A flat tool plate is screwed to a robot's flange. Something must centre the plate on the flange's axis each time it is put back.

- The flange has a recess, 31.5 mm across and 6 mm deep, in the face that the plate lies on.
- The plate is aluminium, 8 mm thick, with a 12 mm hole on the same axis. The part stays in the plate when the tool comes off.
- The plate must lie flat on the flange, and nothing may stand out of its other side.
- Four screws and a pin carry weight and torque; this part only centres.
- It is handled on site and may be knocked.
- Quantity: 40 a year.

The shape is a disc on a short shank. The shank is 12.04 mm, a press fit in the plate's 12 mm hole, so it needs no screw and stays with the tool. It is 7.5 mm long and ends half a millimetre inside the plate's far face.

The head is 31.46 mm across, 0.04 mm under the recess, which centres the tool closely yet comes out by hand. It is 5 mm thick, so 1 mm stays free at the bottom of the recess and the plate always rests on the flange. A 0.6 mm chamfer leads it in.

Head and shank must share one axis, or the plug would shift the tool, so both are turned in one set-up from 35 mm bar. 7075-T6 is hard enough to take knocks on the rim.

The model, in FreeCAD:

```python
"""Centring plug. Pressed into the tool bracket; its head is the spigot for the flange's recess."""

import FreeCAD as App
import Part
from FreeCAD import Vector

SLIP = 0.04  # off the diameter of a turned pilot
LEAD = 0.6  # lead-in chamfer
FLANGE_RECESS = 31.5
RECESS_DEPTH = 6
PLUG_SHANK = 12
BRACKET_T = 8


def half_section(*corners):
    """The section of a turned piece, from corners (radius, z) or (radius, z, chamfer)."""
    points = []
    for before, here, after in zip(corners[-1:] + corners[:-1], corners, corners[1:] + corners[:1]):
        at = Vector(here[0], 0, here[1])
        if len(here) > 2:
            for other in (before, after):
                direction = Vector(other[0], 0, other[1]) - at
                direction.normalize()
                points.append(at + direction * here[2])
        else:
            points.append(at)
    return Part.Face(Part.makePolygon(points + points[:1]))


head, shank = (FLANGE_RECESS - SLIP) / 2, (PLUG_SHANK + 0.04) / 2
plug = half_section(
    (0, 1 - RECESS_DEPTH),
    (head, 1 - RECESS_DEPTH, LEAD),
    (head, 0),
    (shank, 0),
    (shank, BRACKET_T - 0.5, 0.4),
    (0, BRACKET_T - 0.5),
).revolve(Vector(0, 0, 0), Vector(0, 0, 1), 360)

result = plug
Part.show(result)
```
